First gear of a small servo, driven directly by its motor. Heights are from the motor's front face.
- Shaft: 1.5 mm, knurled, ending at 4.2 mm. A boss 5.4 mm across stands 1 mm high round it.
- Mating wheel: brass, 50 teeth, module 0.3, 20 degrees, profile shift -0.45, thinned for 0.08 mm backlash. Its axis is 9 mm away and its teeth lie from 2.9 to 3.9 mm.
- Room: a bore of 4.5 mm with its ceiling at 4.6 mm, open toward the wheel.
- Reduction 5:1; 13,700 rpm; 8 mN m at stall, both ways, without slipping on the shaft.
- Greased for life. 30,000 a year, on gear-cutting machines whose finest hob is module 0.3.

A 5:1 reduction against 50 teeth means 10 teeth. Cut plainly, so few would be undercut, so the profile is shifted outward by 0.45 module, matching the wheel. The outside diameter comes to 3.87 mm, which leaves 0.3 mm all round in the 4.5 mm bore.

The load is light: 8 mN m at 1.5 mm radius is 5.3 N on the tooth. Free-cutting brass carries that, and is turned from rod and hobbed quickly.

The bore is 1.45 mm, a 0.05 mm press on the knurled shaft, with 0.5 mm of brass left under the tooth roots. The length of 2.6 mm gives the press its grip. With its top flush with the shaft's end, the pinion stands 0.6 mm clear of the boss and overlaps the wheel at both faces. One end of the bore is chamfered to start it on the shaft, and the tooth ends are broken by 0.15 mm.

The part in build123d (millimetres):

```python
"""Motor pinion. z = 0 is the end flush with the shaft's, 4.2 mm from the motor's front face; z runs toward the motor, so the bore's chamfered end goes on first."""

import math
from build123d import *

MESH_1 = (0.3, 10, 50, 0.45, 0.08)
PRESSURE_ANGLE, TOOTH_BREAK, BORE_BREAK = 20, 0.15, 0.1
ROOT_BLEND = 0.35  # in modules
MOTOR_PINION_LENGTH = 2.6
MOTOR_PINION_BORE = 1.45


def turned(outline):
    """A solid of revolution about z through (diameter, z) points."""
    with BuildPart() as solid:
        with BuildSketch(Plane.XZ):
            Polygon(*[(d / 2, z) for d, z in outline], align=None)
        revolve(axis=Axis.Z)
    return solid.part


def pinion_of(mesh):
    return dict(module=mesh[0], teeth=mesh[1], shift=mesh[3], pressure_angle=PRESSURE_ANGLE, backlash=0)


def outside(gear):
    return gear["module"] * (gear["teeth"] + 2 + 2 * gear["shift"])


def toothed(module, teeth, shift, pressure_angle, backlash):
    """Involute teeth, the first on +x. They run a little past the blank, which gives the tips."""
    angle, pitch = math.radians(pressure_angle), module * teeth / 2
    base, root, tip = pitch * math.cos(angle), pitch + module * (shift - 1.25), pitch + module * (shift + 1.05)
    involute = lambda a: math.tan(a) - a
    half = lambda r: (module * (math.pi / 2 + 2 * shift * math.tan(angle)) - backlash) / (2 * pitch) + involute(angle) - involute(math.acos(min(base / r, 1)))
    point = lambda r, a: (r * math.cos(a), r * math.sin(a))
    blend, step = ROOT_BLEND * module, 2 * math.pi / teeth
    start, foot = max(base, root + blend), half(root + blend) + 0.8 * blend / root
    edges = []
    for k in range(teeth):
        for side in (-1, 1):
            flank = lambda r: point(r, k * step + side * half(r))
            edges.append(Edge.make_three_point_arc(flank(start), flank((start + tip) / 2), flank(tip)))
            if start > root + blend:
                edges.append(Edge.make_line(flank(root + blend), flank(start)))
            edges.append(Edge.make_three_point_arc(flank(root + blend), point(root + 0.3 * blend, k * step + side * (foot - 0.5 * blend / root)), point(root, k * step + side * foot)))
        edges.append(Edge.make_three_point_arc(*[point(tip, k * step + side * half(tip)) for side in (-1, 0, 1)]))
        edges.append(Edge.make_three_point_arc(*[point(root, a) for a in (k * step + foot, (k + 0.5) * step, (k + 1) * step - foot)]))
    return Face(Wire(edges))


gear = pinion_of(MESH_1)
length = MOTOR_PINION_LENGTH
bore = MOTOR_PINION_BORE
stub = None
stub_length = 0.0

d, c, b = outside(gear), TOOTH_BREAK, BORE_BREAK
foot = [(stub[0] - 2 * c, 0), (stub[0], c), (stub[0], stub_length), (d, stub_length)] if stub else [(d - 2 * c, 0), (d, c)]
with BuildPart() as piece:
    add(turned([(bore, 0), *foot, (d, length - c), (d - 2 * c, length), (bore + 2 * b, length), (bore, length - b)]))
    extrude(toothed(**gear), length, dir=(0, 0, 1), mode=Mode.INTERSECT)

result = piece.part
```
